A terminal box is screwed to the upright side of a motor housing above a coolant tank. This part keeps splashed coolant out of the joint between them.

Positions are from the centre of the box, x across and y up.

- Box base: a flat underside of about 58 × 96 mm with 5 mm corners.
- Housing: a milled flat that narrows from 59 mm at the bottom to 52 mm at the top.
- Five metal stops, 8 mm across, stand on the base and hold the joint 2 mm open. They are at (±20.5, ±17) and (17, -29), and an M4 screw passes through each.
- The motor leads cross at (0, -32) through an 18 mm hole in the housing. A grommet's 14 mm rim stands in the 2 mm gap there.
- The coolant is water-based and may carry oil. The housing gets warm.
- Make 6,000 a year.

With the gap fixed at 2 mm by the stops, the thickness sets the squeeze. I use 3 mm sponge, which is pressed by a third however hard the screws are tightened. Solid rubber would need far more force for the same squeeze. The sponge is closed-cell nitrile, because open cells would soak up coolant and nitrile stands oil.

One full sheet, 57 × 95 mm, seals round each screw and round the leads as well as at the rim. A steel-rule die cuts the outline and all six holes in one stroke.

The five stop holes are 8.6 mm, so the sponge drops over the 8 mm stops and can't be caught under them. The lead hole is 18 mm, like the housing's, and clears the grommet's rim by 2 mm all round.

The housing's flat is narrower toward the top, but about 2.5 mm of sponge still bears on it outside the upper screw holes.

The part in CadQuery (millimetres):

```python
"""Pad gasket."""

import cadquery as cq

LEAD_HOLE = 18
BOX_W = 58
BOX_L = 96
BOX_ROUND = 5
PAD_GASKET_T = 3
STOP_HOLE = 8.6
BASE_SCREWS = [(i * 20.5, j * 17) for i in (-1, 1) for j in (-1, 1)]
LEAD_AT = (0, -32)
EARTH_AT = (17, -29)
PAD_SCREWS = [*BASE_SCREWS, EARTH_AT]  # the earth screw passes the base and threads into the housing

gasket = (
    cq.Workplane("XY")
    .rect(BOX_W - 1, BOX_L - 1)
    .extrude(PAD_GASKET_T)
    .edges("|Z")
    .fillet(BOX_ROUND)
)
lead_hole = cq.Workplane("XY").center(*LEAD_AT).circle(LEAD_HOLE / 2).extrude(PAD_GASKET_T)
screw_holes = cq.Workplane("XY").pushPoints(PAD_SCREWS).circle(STOP_HOLE / 2).extrude(PAD_GASKET_T)

result = gasket.cut(lead_hole).cut(screw_holes)
```
